In a robot arm's shoulder a belt pulley turns beside the arm's aluminium root. The belt's pull must go into the arm and not into the servo that drives the pulley. This part carries the pulley.

Distances are from the root's side face:
- The root has a bore of 8.00 mm, 13 mm deep, on the shoulder's axis, with a 0.3 mm chamfer at its mouth.
- The pulley holds a needle bearing for a 6 mm shaft, 10 mm outside and 9 mm wide, between 12.5 and 21.5 mm. The needles run directly on this part. The pulley's bore ahead of the bearing is 10 mm and opens at 9.5 mm.
- Screw heads round the axis leave only 9.5 mm free between 0 and 2.5 mm, and again between 7 and 9.5 mm.
- Belt pull at 17 mm: 300 N steady, 700 N when the servo stalls.
- The pulley swings to and fro by up to 110 degrees. It slides on at assembly.
- 30 a year.

Needles running on the shaft call for a hard, ground race, while bending calls for a tough core. Case-hardening steel 16MnCr5 gives both: turned, hardened to 60 HRC with a 0.5 mm case, then ground on race and seat.

The belt pulls 17 mm out from the root, so bending is greatest at the root's face. A plain 6 mm pin would see 700 × 17 / 21 = 570 MPa there. I make the seat 8.03 mm, which brings a stall down to 700 × 17 / 51 = 233 MPa and presses it 0.03 mm tight into the bore. It is 12 mm long and leaves 1 mm at the bottom.

Outside the root the shaft is 9 mm, as thick as the screw heads allow with 0.25 mm all round. Its shoulder stops the pressing. The corner between seat and shoulder has a 0.2 mm radius, for bending is greatest just there: a sharp corner could start a crack in the hard case, and a grinding wheel can't cut one. The radius ends 4.22 mm from the axis; the chamfer of the bore opens to 4.3 mm and clears it. At 12.0 mm it steps down to the 5.99 mm race through a 0.5 mm fillet, which ends where the bearing begins. The race ends at 21.2 mm, with a 0.5 mm chamfer to lead the needles on.

CAD program (CadQuery, mm):

```python
"""Pulley axle. Pressed into the arm's root. Its hardened end lies in the belt's plane, so the belt's pull stays in the arm and spares the servo that drives the pulley"""

import math
import cadquery as cq

HORN_OUT = 11.5
ELBOW_SERVO_Y = -43.5
ROOT_EYE_W = 15
NEEDLE_HK0609 = (6, 10, 9)
AXLE_D, AXLE_SEAT_D, AXLE_SEAT, AXLE_FILLET = 9, 8, 13, 0.5
SEAT_FILLET = 0.2  # between seat and shoulder; the chamfer of the root's bore clears it
PULLEY_W = 13
PULLEY_FLANGE_T = 1
PULLEY_L = PULLEY_W + 2 * PULLEY_FLANGE_T
PULLEY_Y = ELBOW_SERVO_Y + HORN_OUT
NEEDLE_Z = (PULLEY_L - NEEDLE_HK0609[2]) / 2
PIN_GRIP = 0.03

AXLE_END = -ROOT_EYE_W / 2 - PULLEY_Y - NEEDLE_Z - 0.3
AXLE_STEP = AXLE_END - NEEDLE_HK0609[2] - 0.2
AXLE_GRIP_D, AXLE_RACE_D = AXLE_SEAT_D + PIN_GRIP, NEEDLE_HK0609[0] - 0.01
AXLE_SECTION = [(0, 1 - AXLE_SEAT), (AXLE_GRIP_D / 2 - 0.5, 1 - AXLE_SEAT), (AXLE_GRIP_D / 2, 1.5 - AXLE_SEAT), (AXLE_GRIP_D / 2, 0), (AXLE_D / 2, 0),
                (AXLE_D / 2, AXLE_STEP), (AXLE_RACE_D / 2, AXLE_STEP), (AXLE_RACE_D / 2, AXLE_END - 0.5), (AXLE_RACE_D / 2 - 0.5, AXLE_END), (0, AXLE_END)]

axle = cq.Workplane("XZ").polyline(AXLE_SECTION).close().revolve(360, (0, 0, 0), (0, 1, 0))
for corner, radius in ((AXLE_SECTION[3], SEAT_FILLET), (AXLE_SECTION[6], AXLE_FILLET)):
    axle = (
        axle.edges("%CIRCLE")
        .filter(lambda e: math.dist((e.radius(), e.Center().z), corner) < 0.01)
        .fillet(radius)
    )

result = axle
```
